Where the cable bundle enters a welding robot's elbow, the opening has to be closed against dust and splashes.

The opening is a slot in a cast wall about 15 mm thick. It is 33 mm high and 37 mm deep from its back to the cover plate that shuts its open side. The two corners at the back have a radius of 10 mm. The bundle is 21 mm thick and consists of some twenty separate cables, held together only by ties. Its centre lies 15 mm from the slot's back and 19 mm from its lower edge. Clamps hold the bundle nearby, so it does not move in the slot.

The bundle is already in place, with plugs on its ends, when this part is fitted. Some oil may reach it. 400 a year, and no money for a mould.

Since the bundle is clamped, the part only has to fill the gap round it. A flat piece of NBR does that and stands oil. I cut it from 8 mm sheet by laser, which needs no mould.

Its outline is that of the slot: 37 × 33 mm, with two corners of 10 mm and a straight front against the cover plate. At 8 mm it is thick enough to stand by itself in the 15 mm wall, where it is glued.

The hole is 21 mm, the size of the bundle, and leaves at least 3.5 mm of rubber round it. The plugs would not pass it, so a slit of 0.3 mm runs from the hole to the front edge. The piece is opened there and slipped over the cables. The slit ends at the cover plate. The outline is no larger than the slot, so nothing presses the slit shut, and the gaps between the cables lead through the hole as well. Both are filled with an oil-resistant sealant when the piece is glued in; without it, dust and splashes would still get through.

The model, in CadQuery:

```python
"""Chin gland, drawn at its place in the robot: the slot's back is at x = 148, the cover plate at x = 185 and the slot's lower edge at z = 22; the thickness runs along y."""

import cadquery as cq

CLAMPS = {"Base clamp": (17, 72), "Frame clamp": (28, 62), "Arm clamp": (21, 22), "Wrist clamp": (14, 18), "Hose clamp": (24, 24)}  # bore, and its height over the foot
CHIN_SLOT = (148, 22, 200, 55)
CHIN_FRONT = 185
LOOP_CLAMP_SPOTS = [(-215, 74), (-72, 41)]

GLAND_LEVEL, GLAND_THICK, GLAND_AT = -51, 8, (CHIN_FRONT - CLAMPS["Arm clamp"][1], LOOP_CLAMP_SPOTS[1][1])
GLAND_SLIT = 0.3

x, low, _, high = CHIN_SLOT
result = (
    cq.Workplane("XZ", origin=(0, GLAND_LEVEL, 0))
    .polyline([(x, low), (CHIN_FRONT, low), (CHIN_FRONT, high), (x, high)])
    .close()
    .extrude(-GLAND_THICK)
    .edges("|Y and <X")
    .fillet(10)
    .pushPoints([GLAND_AT])
    .hole(CLAMPS["Arm clamp"][0])
    .pushPoints([(CHIN_FRONT, GLAND_AT[1])])
    .rect(2 * (CHIN_FRONT - GLAND_AT[0]), GLAND_SLIT)
    .cutBlind(-GLAND_THICK)
)
```
